Needed: an upright guide for the standing run of an energy chain that feeds a lifting ram. It rides on a carriage that accelerates sideways at up to 4.4 m/s².

- Foot: a 12 mm steel deck, the datum for heights.
- Chain: 100 mm wide, 64 mm deep. Its back lies against the guide and its loop opens away from it. The other run passes 320 mm in front of the back face.
- The chain's end is held by two side cheeks, 12 mm thick, centred 56.5 mm to each side, with M6 screws 225 and 275 mm above the deck.
- Seven lines, 66 mm wide side by side, enter from behind, 80 mm above the deck.
- The chain starts 210 mm above the deck. Guide at least its lowest 0.9 m; above that it may stand free.
- 12 a year, for a wet hall.

The chain needs a back to lean on and two sides against sway, with the front open for its loop. One sheet gives all three: 4 mm S235, laser cut with its holes and bent twice into a channel. A tube would close the front.

The channel is 170 mm wide, so the inside is 162 mm and the chain has 31 mm a side. That also takes the end cheeks, whose outer faces lie 62.5 mm off centre. The legs reach 121 mm in front of the back, nearly twice the chain's depth, yet stay well short of the moving run.

At 1,200 mm high it guides the lowest 990 mm of the chain. An 89 mm hole, 80 mm up, passes the lines and has room for a rubber edge. Four 6.6 mm holes take the cheeks. The foot is welded to the deck, then painted.

The part in FreeCAD (millimetres):

```python
"""Mast."""

import FreeCAD as App
import Part
from FreeCAD import Vector

IN = Vector(-1, 0, 0)
CLEAR = {4: 4.5, 6: 6.6, 8: 9, 10: 11, 12: 13.5, 16: 17.5, 20: 22, 24: 26}  # ISO 273 medium


def both(v):
    return -v, v


def grid(xs, ys):
    return [(x, y) for x in xs for y in ys]


CABLE_HOLE = 89
SHELF_TOP = 5085
Z_CHAIN_WIDTH = 100
CHAIN_END = 80
CHEEK_T, CHEEK_SCREWS = 12, both(25)  # the two side plates that hold a chain's fixed end
Z_CHAIN_FIXED = SHELF_TOP + 210
MAST_W, MAST_LEG, MAST_T, MAST_L, MAST_HOLE_Z = 170, 125, 4, 1200, 80


def cheek_places(width):
    return both((width + CHEEK_T) / 2 + 0.5)


def holes(solid, d, points, way, depth):
    return solid.cut([Part.makeCylinder(d / 2, depth, Vector(*p), way) for p in points])


def rounded_block(x, width, radius):
    block = Part.makeBox(MAST_LEG - MAST_T - x, width, MAST_L, Vector(x, -width / 2, 0))
    corners = [e for e in block.Edges
               if abs(e.CenterOfMass.x - x) < 0.01 and abs(e.CenterOfMass.z - MAST_L / 2) < 0.01]
    return block.makeFillet(radius, corners)


def mast_sheet():
    """Its origin lies on the inside of its back, at the foot."""
    outside = rounded_block(-MAST_T, MAST_W, 2 * MAST_T)
    inside = rounded_block(0, MAST_W - 2 * MAST_T, MAST_T)
    return outside.cut(inside)


part = mast_sheet()
part = holes(part, CABLE_HOLE, [(0, 0, MAST_HOLE_Z)], IN, MAST_T)
part = holes(part, CLEAR[6], [(0, y, Z_CHAIN_FIXED + CHAIN_END / 2 + z - SHELF_TOP) for y, z in grid(cheek_places(Z_CHAIN_WIDTH), CHEEK_SCREWS)], IN, MAST_T)

result = part
Part.show(result)
```
